The housing for a robot's sliding foot sits at the lower end of the shin, between two side plates with inner faces 50 mm apart. Depths below are from the knee axis.

Each plate has a slot 6 mm wide, 12 mm high and 4 mm deep, centred at 111 mm. A flanged bearing sleeve goes in from above: shank 20.5 mm across and 32 mm long, flange 26 mm across with its underside at 90 mm. A 17 mm rod slides through it and out of the bottom, which may lie no lower than 126 mm, where a fork on the rod stops. Above the sleeve, keep a space 29.5 mm across free for the rod's collar and its guides.

A lid, 48 mm deep front to back, closes the top at 49 mm with two 2.9 mm tapping screws, 18.5 mm either side of centre towards the plates. A spring lifts it with 42 N. The rod presses the sleeve sideways with 19 N at its bottom and 14 N at its top. Expect dry soil. Six a year.

The rod's side forces have to pass from the sleeve to the side plates. An upright tube with 2 mm walls seats the sleeve over its whole shank, and four 2 mm ribs brace it to the box. PLA printed on the floor puts this tube upright, so it comes out round.

The box is 75 mm high with 2 mm walls, and tapers from 48 mm deep at the lid to 40 mm at the floor. The floor's hole is 18.2 mm: the 17 mm rod passes freely, while the sleeve cannot drop through.

The spring puts 21 N on each lid screw. They bite into 7.2 mm bosses with 2.4 mm pilot holes. The bosses end in cones that print without support, and the two side ribs run up to them.

A tenon on each side, 5.5 x 11.5 mm, enters the plate's slot with 0.25 mm all round for glue. Its underside slopes, also to print unsupported.

The model, in CadQuery:

```python
"""Shin box. Z = 0 is the knee axis and Z points up, so depths are negative; the side plates (cheeks) lie toward +Y and -Y. The bush is the sleeve, and the stem is the rod."""

import cadquery as cq

SPAN = 25  # from the middle to the inner face of a side plate
PILOT_29 = 2.4
PLAY = 0.3  # a side, where prints slide
CHEEK_T = 4
CHEEK_FACE = SPAN + CHEEK_T
SHIN_BOTTOM = -124
TENON_W, TENON_H, TENON_Z, TENON_PLAY = 6, 12, -111, 0.25
BOX_TOP, BOX_DEPTH_TOP, BOX_DEPTH_BOTTOM, BOX_CORNER = -49, 48, 40, 3
BOX_WALL = 2
LID_SCREWS = [(0, -18.5), (0, 18.5)]
RIB_W = 2
STEM_D = 17
STEM_TOP, COLLAR_D, COLLAR_H = -41, 24, 4
COLLAR_ROOT = STEM_TOP - COLLAR_H - (COLLAR_D - STEM_D) / 2
LEVER_TRAVEL, LINE_RATIO = 135, 0.3  # the lever that draws the rod up: degrees it turns, and mm of stroke a degree
STROKE = LEVER_TRAVEL * LINE_RATIO
BUSH_BORE = 17.3
BUSH_D = 20.5
BUSH_HEAD = 2.5
BUSH_MOUTH = 1.5
BUSH_EDGE = 0.5
BUSH_PLAY = 0.2  # on the diameter of its seat
BUSH_TOP = COLLAR_ROOT + (BUSH_BORE - STEM_D) / 2 + BUSH_MOUTH - STROKE
TUBE_TOP = BUSH_TOP - BUSH_HEAD


def level(z):
    return cq.Workplane("XY", origin=(0, 0, z))


def box_section(z, depth, width=2 * SPAN, wall=0):
    section = cq.Sketch().rect(depth - 2 * wall, width - 2 * wall).vertices().chamfer(BOX_CORNER - wall / 2).reset()
    return section.moved(cq.Location(cq.Vector(0, 0, z)))


floor, seat, hole = SHIN_BOTTOM + BOX_WALL, (BUSH_D + BUSH_PLAY) / 2, STEM_D / 2 + 2 * PLAY
outside = [box_section(SHIN_BOTTOM, BOX_DEPTH_BOTTOM), box_section(BOX_TOP, BOX_DEPTH_TOP)]
inside = [box_section(floor, BOX_DEPTH_BOTTOM, wall=BOX_WALL), box_section(BOX_TOP, BOX_DEPTH_TOP, wall=BOX_WALL)]
box = (
    cq.Workplane("XY").placeSketch(*outside).loft(ruled=True)
    .cut(cq.Workplane("XY").placeSketch(*inside).loft(ruled=True))
)

# The tube that seats the bush, and four ribs that brace it; two run on up to the bosses
tube = level(floor).circle(seat + BOX_WALL).extrude(TUBE_TOP - floor)
long_rib = level(floor).rect(RIB_W, 2 * SPAN - BOX_WALL).extrude(TUBE_TOP - floor)
foot, head = BOX_DEPTH_BOTTOM / 2 - 1, seat + BOX_WALL / 2
cross_rib = (
    cq.Workplane("XZ")
    .polyline([(foot, floor), (head, TUBE_TOP), (-head, TUBE_TOP), (-foot, floor)])
    .close()
    .extrude(RIB_W / 2, both=True)
)
rib_start, rib_end = LID_SCREWS[1][1] - RIB_W / 2, SPAN - BOX_WALL / 2
rib_middle = (rib_start + rib_end) / 2
upper_ribs = (
    level(TUBE_TOP)
    .pushPoints([(0, -rib_middle), (0, rib_middle)])
    .rect(RIB_W, rib_end - rib_start)
    .extrude(BOX_TOP - TUBE_TOP)
)
bore = (
    cq.Workplane("XZ")
    .polyline([(0, SHIN_BOTTOM), (hole, SHIN_BOTTOM), (hole, floor), (seat, floor), (seat, TUBE_TOP - BUSH_EDGE), (seat + BUSH_EDGE, TUBE_TOP), (0, TUBE_TOP)])
    .close()
    .revolve(360, (0, 0, 0), (0, 1, 0))
)
box = box.union(tube).union(long_rib).union(cross_rib).union(upper_ribs).cut(bore)

# Bosses for the lid's screws
boss = (
    cq.Workplane("XZ")
    .polyline([(0, BOX_TOP), (3.6, BOX_TOP), (3.6, BOX_TOP - 11), (1.2, BOX_TOP - 15), (0, BOX_TOP - 15)])
    .close()
    .revolve(360, (0, 0, 0), (0, 1, 0))
)
for x, y in LID_SCREWS:
    box = box.union(boss.translate((x, y, 0)))
box = box.cut(level(BOX_TOP).pushPoints(LID_SCREWS).circle(PILOT_29 / 2).extrude(-9.4))

# Tenons for the cheeks, sloped underneath to print
low, high = TENON_Z - TENON_H / 2 + TENON_PLAY, TENON_Z + TENON_H / 2 - TENON_PLAY
tenon = (
    cq.Workplane("YZ")
    .polyline([(SPAN, low), (CHEEK_FACE - 0.4, low + CHEEK_T), (CHEEK_FACE - 0.4, high), (SPAN, high)])
    .close()
    .extrude(TENON_W / 2 - TENON_PLAY, both=True)
)
box = box.union(tenon).union(tenon.mirror("XZ"))

result = box
```
